- A gloved finger presses this to uncouple a pump's pusher from its lead screw.
- Datum: the flat top of the sliding nut that it is fixed to.
- Hole in the nut: 6 mm across and 2.5 mm deep. Below that the screw turns, so nothing may reach further.
- The nut slides in a 12 mm bore. At rest its top is level with the pusher's surface round the bore; pressed, it goes 2.5 mm down.
- The pusher's shoulders rise 6 mm above the datum on both sides, and should shield the button from knocks.
- Force: 13 to 19 N in normal use, perhaps 80 N if someone presses under full pressure.
- Wiped with 70% ethanol, splashed with solvents.
- 400 a year.

Fingers and solvents touch this part all day, so it is stainless steel 303, passivated. It is round throughout, and one turning from bar makes it.

The head is 11.5 mm across. That leaves 0.25 mm all round when it enters the 12 mm bore, and gives the finger nearly the whole width that the bore allows. It is 3 mm high: pressed down 2.5 mm, it still stands 0.5 mm proud, so the finger can follow it to the end. At rest it stays 3 mm below the pusher's shoulders. A 0.8 mm chamfer takes the sharpness off the rim.

A spigot of 5.94 mm fills the 2.5 mm depth of the hole and no more. The 0.06 mm gap is for bonding compound. Pressing loads the head directly on the nut, so the bond only has to keep the button from falling out. A 0.3 mm chamfer starts the spigot in its hole.

The part in CadQuery (millimetres):

```python
"""Release button."""

import cadquery as cq

BUTTON_D, BUTTON_H, BUTTON_EDGE = 11.5, 3, 0.8
SPIGOT_D, SPIGOT_H, BOND_GAP = 6, 2.5, 0.06

r, pin = BUTTON_D / 2, (SPIGOT_D - BOND_GAP) / 2

result = (
    cq.Workplane("XZ")
    .polyline([
        (0, -SPIGOT_H), (pin - 0.3, -SPIGOT_H), (pin, 0.3 - SPIGOT_H), (pin, 0), (r, 0),
        (r, BUTTON_H - BUTTON_EDGE), (r - BUTTON_EDGE, BUTTON_H), (0, BUTTON_H),
    ])
    .close()
    .revolve(360, (0, 0, 0), (0, 1, 0))
)
```
